- Two jobs: clamp the bearings and hub on a motor shaft, and carry the magnet ring that gives the motor's angle.
- Datum: rear face of the last bearing's inner ring, z = 0, rear positive. That ring is 19.4 mm outside.
- Shaft thread M17 × 0.75, z 0.2 to 3.5.
- Magnet ring 20 × 34 × 1 mm, bonded on after tightening; its rear face belongs at z = 5.2, 0.4 mm from a reading chip.
- The fixed part around it has a 20.6 mm opening at z 1 to 2, then a 35 mm bore.
- A circuit board closes the space at z = 6.5.
- Turns at up to 3,500 rpm; dry.
- Must come off again for repair, from the rear.
- 1,500 are needed yearly.

The chip reads across 0.4 mm, so the ring's seat must run flat and parallel to the neck's front face, which sets the nut on the bearing, and both must be square to the thread. I turn all three in one chucking from C45 and hold the seat's height above that face to ±0.03 mm. Steel also closes the magnets' field behind the ring.

A 19.6 mm neck bears on the bearing's inner ring and passes the fixed opening with 0.5 mm all round. Behind that opening it spreads into a 34 mm disc, 1.7 mm thick, with 0.5 mm of clearance to the fixed part in front and round its rim.

The seat lies at z = 4.2. A pilot of 19.96 mm, 0.8 mm high, centres the magnet ring. Two spanner slots, 3 mm wide and 0.7 mm deep, are milled into the pilot only. They leave the seat whole, and a spanner still finds them once the ring is bonded on. The nut is blacked. Half a turn loose would move the ring 0.375 mm towards the chip, nearly the whole gap, so the thread is secured with low-strength thread lock, which lets go at about 6 N m on this thread. The two slots, each with 1 mm² of flank at a radius of 9.2 mm, take about 7 N m before the C45 yields; a medium grade needs over 10 N m and would crush them at the first repair.

The part in CadQuery (millimetres):

```python
"""Encoder nut."""

import cadquery as cq

Z_REAR_BEARING = 41.5
Z_ENCODER_BOARD = 52
EDGE = 0.2
BOND = 0.04
ROTOR_BEARING = (17, 23, 4)
INNER_SHOULDER = 19.6
AIR_GAP = 0.4
MOTOR_RING = (20, 34)
MAGNET_T = 1
READER = (5, 5, 0.9)
NUT_DISC_T, NUT_PILOT_H, SPANNER_SLOT = 1.7, 0.8, (3, 0.7)
Z_NUT = Z_REAR_BEARING + ROTOR_BEARING[2]
Z_MOTOR_RING = Z_ENCODER_BOARD - READER[2] - AIR_GAP - MAGNET_T


def outline(base, *corners):
    """Half section of a round piece as (radius, height above base). A corner is (diameter, height) or (diameter, height, chamfer)."""
    raw, points = [cq.Vector(c[0] / 2, c[1] - base) for c in corners], []
    for k, corner in enumerate(corners):
        ends = [raw[k] + (raw[j % len(raw)] - raw[k]).normalized() * corner[2] for j in (k - 1, k + 1)] if len(corner) == 3 else [raw[k]]
        points += [(p.x, p.y) for p in ends]
    return points


ENCODER_NUT = outline(
    Z_NUT,
    (ROTOR_BEARING[0], Z_NUT, EDGE),
    (INNER_SHOULDER, Z_NUT, 0.1),
    (INNER_SHOULDER, Z_MOTOR_RING - NUT_DISC_T),
    (MOTOR_RING[1], Z_MOTOR_RING - NUT_DISC_T, EDGE),
    (MOTOR_RING[1], Z_MOTOR_RING, EDGE),
    (MOTOR_RING[0] - BOND, Z_MOTOR_RING),
    (MOTOR_RING[0] - BOND, Z_MOTOR_RING + NUT_PILOT_H, EDGE),
    (ROTOR_BEARING[0], Z_MOTOR_RING + NUT_PILOT_H, EDGE),
)

spanner_slot = (
    cq.Workplane("XY", origin=(0, 0, Z_MOTOR_RING + NUT_PILOT_H - Z_NUT))
    .rect(MOTOR_RING[1], SPANNER_SLOT[0])
    .extrude(-SPANNER_SLOT[1])
)

nut = (
    cq.Workplane("XZ")
    .polyline(ENCODER_NUT)
    .close()
    .revolve(360, (0, 0), (0, 1))
    .cut(spanner_slot)
)

result = nut
```
